- One of a pair by which a technician lifts the lid off a buoy's battery well.
- Lid: flat 6061 aluminium plate, 15 mm thick and 580 mm across, about 12 kg with its fittings.
- Datum: centre of the lid's upper face. The handle stands across the y axis, 200 mm out.
- Keep clear of a raised plate of 130 mm radius at the centre, and of M8 bolt heads at 276 mm radius.
- A gloved hand must pass under it.
- A greased rubber seal may stick: allow 300 N upwards on one handle.
- Damp, salty air. The lid must stay watertight.
- 50 a year.

Screws from below would put more holes through a lid that must stay tight. Screws from above, in blind holes, would need feet on the handle, and these trap salt water. So I weld the handle on, and that calls for the lid's own alloy. A 10 mm round rod of 6061 is easy on the hand and needs only two bends.

The legs stand 140 mm apart and the grip's centre is 55 mm up. That leaves 130 mm between the legs and 50 mm under the bar for a glove. The bends have a 30 mm centreline radius, three times the rod's diameter, to spare the outer skin. It still stretches by 5 / 30 = 17%, which can crack 6061 in the T6 temper, so the rod is bent in T4 and aged to T6 before it is welded.

Taken as a simple beam, which overstates it, 300 N in the middle gives 300 × 140 / 4 = 10.5 N m, or 107 MPa in the rod. The legs stand 212 mm from the lid's centre, between the raised plate and the bolts.

CAD program (FreeCAD, mm):

```python
"""Lid handle.

The origin lies midway between the feet, on the lid's upper face: 200 mm along y from the lid's centre.
"""

import FreeCAD as App
import Part
from FreeCAD import Vector

HANDLE_SPAN = 140
HANDLE_HEIGHT = 55
HANDLE_D = 10
HANDLE_BEND = 30

d = HANDLE_D
radius = HANDLE_BEND

foot = Vector(-HANDLE_SPAN / 2, 0, 0)
leg_height = HANDLE_HEIGHT - radius
leg = Part.makeCylinder(d / 2, leg_height, foot)

section = Part.Face(Part.Wire(Part.makeCircle(d / 2, foot + Vector(0, 0, leg_height))))
bend = section.revolve(foot + Vector(radius, 0, leg_height), Vector(0, 1, 0), 90)

grip = Part.makeCylinder(
    d / 2,
    HANDLE_SPAN - 2 * radius,
    Vector(-HANDLE_SPAN / 2 + radius, 0, HANDLE_HEIGHT),
    Vector(1, 0, 0),
)

other_leg = leg.mirror(Vector(0, 0, 0), Vector(1, 0, 0))
other_bend = bend.mirror(Vector(0, 0, 0), Vector(1, 0, 0))

rod = leg.multiFuse([bend, grip, other_bend, other_leg]).removeSplitter()

result = rod
Part.show(result)
```
